- Sets how deep a mitre pinion meshes with its partner in a robot's wrist.
- It lies between the flange of the pinion's housing and a flat seat in an aluminium casting.
- Flange: Ø48 mm outside, Ø33 mm body passing through, three M3 screws on a 41 mm circle.
- Seat recess: Ø49 mm.
- The gap to fill differs from wrist to wrist, from 0.3 to 0.7 mm. The partner gear has a shim of its own. The fitter reads the gears' backlash (0.05 to 0.12 mm) and changes the two shims to suit, so that the teeth still meet along their length.
- It must stay flat under the screws, in grease.
- 1,000 fitted a year.

Backlash is set by the thickness of the two shims, so the part should be made of stock whose thickness is already exact. Stainless shim strip is rolled to size, doesn't rust and doesn't creep under the screws as plastic would.

One full ring supports the whole flange. Three loose washers under the screws could tilt it, and are easily dropped into the gears.

The outside is Ø48 mm like the flange, with 0.5 mm all round in the recess. The bore is Ø33.5 mm and slips over the Ø33 body. Three Ø3.4 holes on 41 mm pass the screws.

The nominal thickness is 0.5 mm, in the middle of the range. The same outline is laser cut from strip of other thicknesses between 0.3 and 0.7 mm, with no new tool. Tumbling takes off the burr, which would otherwise add to the thickness.

The part in CadQuery (millimetres):

```python
"""Pinion shim."""

import cadquery as cq

SHIM_T = 0.5  # nominal: shims of 0.3 to 0.7 set the mitre gears' contact, and 0.05 to 0.12 of backlash
RETAINER_D = 48
RETAINER_SCREW_PCD = 41
RETAINER_SCREW_HOLE_D = 3.4  # medium clearance hole for M3 to ISO 273
PINION_BORE = 33
bore = PINION_BORE + 0.5
outside = RETAINER_D
t = SHIM_T

result = (
    cq.Workplane("XY")
    .circle(outside / 2)
    .circle(bore / 2)
    .extrude(t)
    .cut(
        cq.Workplane("XY")
        .polarArray(RETAINER_SCREW_PCD / 2, 0, 360, 3)
        .circle(RETAINER_SCREW_HOLE_D / 2)
        .extrude(t)
    )
)
```
